Fitters reach the shoulder motor's plugs through a window in the back of a robot's turret, and this part closes that window against spray, solvent and an inside pressure of up to 0.2 bar. From the window's centre, the milled face round it is 74 × 56 mm, the window is 56 × 38 mm, four M4 threads lie at (±31, ±22), and a soft gasket lies between; one screw carries a serrated washer that must earth the part. Make 400 a year.

The pressure is small: 56 × 38 mm at 0.02 N/mm² is 43 N. What matters is that the part stays flat between screws 62 mm apart and presses the gasket evenly. A flat plate of 3.04 mm mild steel does that, and the laser cuts outline and holes in one pass without tooling.

The outline is 73.5 × 55.5 mm, a quarter of a millimetre inside the milled face all round, so no edge overhangs. Its corners have a 5 mm radius. Four 4.5 mm holes take the M4 screws, with their centres 5.75 mm from the edges, which leaves full support under the heads.

The plate is deburred, so that the edges hold paint, and then painted against solvent and rust. The serrated washer bites through the paint to the steel.

CAD program (FreeCAD, mm):

```python
"""Turret hatch."""

import FreeCAD as App
import Part
from FreeCAD import Vector

SHEET = 3.04
CLEARANCE = {3: 3.4, 4: 4.5, 5: 5.5, 6: 6.6, 8: 9}


def corners(u, v):
    return [(u, v), (-u, v), (-u, -v), (u, -v)]


HATCH_SIZE = (74, 56)
HATCH_BOLTS = corners(31, 22)

width, height = (size - 0.5 for size in HATCH_SIZE)
hatch = Part.makeBox(width, height, SHEET, Vector(-width / 2, -height / 2, 0))
hatch = hatch.makeFillet(5, [e for e in hatch.Edges if e.BoundBox.ZLength > SHEET / 2])

holes = [Part.makeCylinder(CLEARANCE[4] / 2, SHEET + 2, Vector(x, y, -1)) for x, y in HATCH_BOLTS]

result = hatch.cut(holes)
Part.show(result)
```
